Under the right arm of an exhibition figure, a silver plate covers the side of the chest. Its two fixing points lie one above the other, 76° round from the front and 60 mm apart; take the lower as datum. They are bored 1.7 mm and stand 0.25 mm proud of the shell. The hanging arm swings past about 12 mm from that shell. Neighbours leave room from 52° to 119° round; below, the next plate's edge runs from 21 mm under the datum at 69° to 6 mm under it at 99°. The shoulder's opening starts 88 mm up. Twenty are needed each year for indoor shows, and staff must be able to replace one on site.

The moving arm sets the height: whatever stands on the shell must stay well inside 12 mm. The plate's top is 3.5 mm above the shell, of which 0.9 mm is an open gap and 2.6 mm is plate, so about 8 mm stays free. The screws' heads sit in 4.8 mm recesses and end about level with the face, so nothing catches the arm.

It is sintered from nylon powder and painted silver, which gives the double curve without a tool. Pads 6.5 mm across carry it on the two fixing points, and the rest floats, so it seats without rocking. The front and top edges are curved, and the lower edge rises toward the back with the plate beneath it. A ring line, 14 mm across and 1.2 mm wide, is sunk round the lower screw as trim; its floor leaves about 1.2 mm of plate.

CAD program (build123d, mm):

```python
"""Side plate right, drawn in its place on the figure: z is the height above the floor, and the front looks toward -y.

The datum, the lower fixing point, lies at z = 1268. The plate is drawn for the left side (+x) and then mirrored.
"""

import math
from collections import namedtuple
from functools import cache
from build123d import *

Form = namedtuple("Form", "rows relief", defaults=[()])
TORSO = Form(((1040, -102, 102, -97, 61, 2.3), (1080, -104, 104, -100, 62, 2.4), (1120, -101, 101, -104, 64, 2.4), (1160, -99, 99, -110, 68, 2.5), (1200, -98, 98, -115, 73, 2.6),
              (1240, -97, 97, -112, 75, 2.7), (1280, -97, 97, -104, 75, 2.8), (1320, -97, 97, -98, 73, 2.9), (1360, -100, 100, -88, 68, 3), (1390, -102, 102, -78, 62, 3),
              (1418, -101, 101, -67, 54, 2.8)), ((63, 1296, 33, 42, 38, 17),))
Plate = namedtuple("Plate", "form outline screws windows vents", defaults=[(), ()])
PLATE_GAP, PLATE_TOP, PAD_TOP, HEAD_SEAT, RECESS_FLOOR = 0.9, 3.5, 0.25, 1.8, 2.4  # heights above the underbody
LINE_W = 1.2
TAP_CLEAR = 2.5
TAP_HEAD = 4.8
BOSS_D = 6.5
SIDE_PLATE = Plate(TORSO, [[(100, 1334), (86, 1343)], [(73, 1345), (67, 1333), (65, 1300)], [(62, 1246), (82, 1260)], [(100, 1266)], [(108, 1300)]], [(76, 1268), (76, 1328)])


@cache
def row_at(rows, z):
    """x0, x1, y0, y1 and fullness at z, on curves that never overshoot the rows."""
    k = min(max(sum(r[0] <= z for r in rows) - 1, 0), len(rows) - 2)
    step = rows[k + 1][0] - rows[k][0]
    t = (z - rows[k][0]) / step

    def rate(i, c):
        return (rows[i + 1][c] - rows[i][c]) / (rows[i + 1][0] - rows[i][0])

    def slope(i, c):
        p, q = rate(max(i - 1, 0), c), rate(min(i, len(rows) - 2), c)
        return 2 * p * q / (p + q) if p * q > 0 else 0

    if not 0 <= t <= 1:
        return [rows[k][c] + rate(k, c) * t * step for c in range(1, 6)]
    return [(1 - t) ** 2 * ((1 + 2 * t) * rows[k][c] + t * step * slope(k, c)) + t * t * ((3 - 2 * t) * rows[k + 1][c] + (t - 1) * step * slope(k + 1, c)) for c in range(1, 6)]


def point(form, angle, z, off=0):
    """The point of a form at an angle from its front, or of the surface that lies off outside it."""
    *sides, n = row_at(form.rows, z)
    below, above = row_at(form.rows, z - 6), row_at(form.rows, z + 6)
    x0, x1, y0, y1 = (s + way * off * min(math.hypot(1, (b - a) / 12), 3) for s, a, b, way in zip(sides, below, above, (-1, 1, -1, 1)))
    u, v = math.sin(math.radians(angle)), math.cos(math.radians(angle))
    k = (abs(u) ** n + abs(v) ** n) ** (-1 / n)
    x, y = (x0 + x1 + (x1 - x0) * k * u) / 2, (y0 + y1 - (y1 - y0) * k * v) / 2
    for at_x, at_z, wide, up, down, rise in form.relief:
        y -= min(1, max(0, 2 * v)) ** 2 * rise * sum(math.exp(-((x - c) / wide) ** 2 - ((z - at_z) / (up if z > at_z else down)) ** 2) for c in {at_x, -at_x})
    return Vector(x, y, z)


def spot(form, angle, z, off=0):
    """The tangent plane of a form, z outward and y up."""
    along = point(form, angle + 1, z) - point(form, angle - 1, z)
    up = point(form, angle, z + 2) - point(form, angle, z - 2)
    return Plane(point(form, angle, z), along, along.cross(up)).offset(off)


def spread(a, b, step):
    count = max(3, math.ceil(abs(b - a) / step))
    return [a + (b - a) * k / count for k in range(count + 1)]


def curve(points, closed=False):
    return Edge.make_spline(points, periodic=closed, parameters=list(range(len(points) + closed)))


def fence(form, outline, low, high):
    """Walls that stand square on a form along an outline."""
    walls = []
    for run, following in zip(outline, outline[1:] + outline[:1]):
        flat = Edge.make_spline([Vector(a, z) for a, z in (*run, following[0])])
        planes = [spot(form, p.X, p.Y) for p in flat.positions([t / flat.length for t in spread(0, flat.length, 14)])]
        walls.append(Face.make_surface_from_curves(*(curve([p.origin + p.z_dir * h for p in planes]) for h in (low, high))))
    return Shell(walls)


def layer(form, angles, heights, low, high):
    """The layer from low to high above a form, through a grid of angles and heights."""
    sections = []
    for z in heights:
        inner, outer = ([point(form, a, z, off) for a in angles] for off in (low, high))
        sections.append(Wire([curve(inner), Edge.make_line(inner[-1], outer[-1]), curve(outer[::-1]), Edge.make_line(outer[0], inner[0])]))
    return Solid.make_loft(sections)


def patch(form, outline, low, high, windows=(), margin=7):
    """The layer from low to high above a form, inside an outline."""
    angles, heights = zip(*(p for run in outline for p in run))
    solid = layer(form, spread(min(angles) - margin, max(angles) + margin, 11), spread(min(heights) - margin, max(heights) + margin, 2 * margin), low, high)
    for k, line in enumerate((outline, *windows)):
        cuts = solid.split(fence(form, line, low - 1.5, high + 2), Keep.ALL)
        solid = sorted(cuts, key=lambda s: min(v.Z for v in s.vertices()))[k == 0]
    return solid


def peg(plane, d, z0, z1):
    """A cylinder along the normal of a plane."""
    return Solid.make_cylinder(d / 2, z1 - z0, plane.offset(z0))


def vent(form, start, end, width, low=-4, high=7):
    """The cutter of a round-ended slot between two points of a form."""
    a, b, middle = point(form, *start), point(form, *end), spot(form, (start[0] + end[0]) / 2, (start[1] + end[1]) / 2)
    along = (b - a) - middle.z_dir * (b - a).dot(middle.z_dir)
    with BuildPart() as cutter:
        with BuildSketch(Plane(middle.origin, along, middle.z_dir).offset(low)):
            SlotCenterToCenter(along.length, width)
        extrude(amount=high - low)
    return cutter.part


def turned(profile, plane=Plane.XY):
    """A solid of revolution about the normal of a plane, from (radius, height) corners."""
    with BuildPart() as solid:
        with BuildSketch(Plane(plane.origin, plane.x_dir, -plane.y_dir)):
            Polygon(*profile, align=None)
        revolve(axis=Axis(plane.origin, plane.z_dir))
    return solid.part


def engraved_ring(seat, d):
    """The cutter of a ring line round one of a plate's screws."""
    return peg(seat, d + LINE_W, RECESS_FLOOR - 0.3, 8).cut(peg(seat, d - LINE_W, 0, 9))


def armour(plate, raised=(), sunk=()):
    """A silver plate: its layer on the form, a pad and a counterbore at each screw, its vents and its trim."""
    seats = [spot(plate.form, *p) for p in plate.screws]
    with BuildPart() as part:
        add(patch(plate.form, plate.outline, PLATE_GAP, PLATE_TOP, plate.windows))
        add([*(peg(s, BOSS_D, PAD_TOP, HEAD_SEAT) for s in seats), *raised])
        add([*(turned([(0, -1), (TAP_CLEAR / 2, -1), (TAP_CLEAR / 2, HEAD_SEAT), (TAP_HEAD / 2, HEAD_SEAT), (TAP_HEAD / 2, 20), (0, 20)], s) for s in seats),
             *(vent(plate.form, *v) for v in plate.vents), *sunk], mode=Mode.SUBTRACT)
    return part.part


@cache
def make_side_plate_left():
    return armour(SIDE_PLATE, sunk=[engraved_ring(spot(TORSO, *SIDE_PLATE.screws[0]), 14)])


result = mirror(make_side_plate_left(), Plane.YZ)
```
